Students change these gripper fingers to suit the part they pick. Each one fits a holder with a slot 11.1 mm wide and 8 deep, open at the bottom. Datum is the M3 thread in the slot's floor: the slot begins 9 mm above it and the holder ends 7 mm below it. A rubber pad, 22 × 18 mm, is glued on to face the other finger. Its back must lie 12 mm inward of the slot's floor, with its centre 26.8 mm below the datum. The grip pushes the pad outward with 70 N. Expect knocks and some coolant, and 2,000 pieces a year.

The finger has to step inward under the holder and come off with one screw. I mill it from 6061-T6 bar, tumble it and anodise it; the whole side profile is cut in one clamping, and the tongue's flanks after it. No end mill can leave a sharp inner corner from the side, so the profile's three have a radius: behind the tongue, above the pad and at the back of the tip. Above the pad and at the back of the tip it is 2.6 mm, so that a 5 mm cutter mills the 22 mm width; 3 mm would use up the whole step above the pad. At the tongue it is 1.6 mm, which still clears the holder's end by 0.2 mm, while anything over 1.8 mm would foul it; a long 3 mm cutter finishes that corner in light cuts. The flanks are then cut right through from the outer face, or a sharp fin of that radius would stand on each side of the tongue.

The tongue is 11 mm wide and 7 thick, so its sides in the slot stop the finger turning about its screw. The M3 head is sunk 4 mm, which leaves 3 mm under it and keeps it out of the way.

Below the holder the finger widens to 22 mm, the pad's width, and steps in to a tip 7 mm thick. The thin tip gets between parts on a table.

The weakest section is the tongue at the screw hole. There the moment is 70 × 26.8 = 1,880 N mm on about 45 mm³, or 42 MPa, far below the alloy's yield. The shoulder stays 1.8 mm clear of the holder's end.

The model, in CadQuery:

```python
"""Finger. z runs down and x outward, away from the other finger. It is drawn 1.8 (FINGER_GAP) higher than it sits:
here the M3 thread that is the datum lies at y = 0, z = 98.2, and the slot's floor at x = 36."""

import cadquery as cq

CLEAR = {2: 2.2, 2.5: 2.7, 3: 3.4, 4: 4.5, 5: 5.5, 6: 6.6, 8: 9}
HOLDER_END = 107
TENON_IN, TENON_TOP, TENON_W, TENON_SCREW_Z = 36, 94, 11, 100
FINGER_IN, FINGER_OUT, FINGER_STEP, FINGER_W, TIP_IN, TIP_OUT, TIP_TOP, TIP_END = 27, 43, 122, 22, 24, 31, 116, 134
FINGER_GAP = 1.8
FINGER_SINK = 4
TENON_ROUND, FINGER_ROUND = 1.6, 2.6  # inner corners, for cutters of 3 and 5; over FINGER_GAP the tongue's would foul the holder


def corner(x, z):
    return cq.selectors.NearestToPointSelector((x, 0, z))


finger = (
    cq.Workplane("XZ")
    .polyline([(TENON_IN, TENON_TOP), (FINGER_OUT, TENON_TOP), (FINGER_OUT, FINGER_STEP), (TIP_OUT, FINGER_STEP), (TIP_OUT, TIP_END), (TIP_IN, TIP_END),
               (TIP_IN, TIP_TOP), (FINGER_IN, TIP_TOP), (FINGER_IN, HOLDER_END), (TENON_IN, HOLDER_END)])
    .close()
    .extrude(FINGER_W / 2, both=True)
    .edges(corner(FINGER_OUT, FINGER_STEP)).chamfer(0.5)
)
for x, z, r in ((TENON_IN, HOLDER_END, TENON_ROUND), (FINGER_IN, TIP_TOP, FINGER_ROUND), (TIP_OUT, FINGER_STEP, FINGER_ROUND)):
    finger = finger.edges(corner(x, z)).fillet(r)

# right through, so that no fin of the tongue's round is left beside it
beside_tongue = (
    cq.Workplane("YZ", origin=(FINGER_IN, 0, 0))
    .pushPoints([(side * (TENON_W / 2 + 10), HOLDER_END - 15) for side in (1, -1)])
    .rect(20, 30)
    .extrude(FINGER_OUT - FINGER_IN)
    .edges("|X").fillet(TENON_ROUND)
)
finger = finger.cut(beside_tongue)

finger = (
    finger
    .copyWorkplane(cq.Workplane("YZ", origin=(FINGER_OUT, 0, TENON_SCREW_Z - FINGER_GAP)))
    .cboreHole(CLEAR[3], 6, FINGER_SINK)
)

result = finger
```
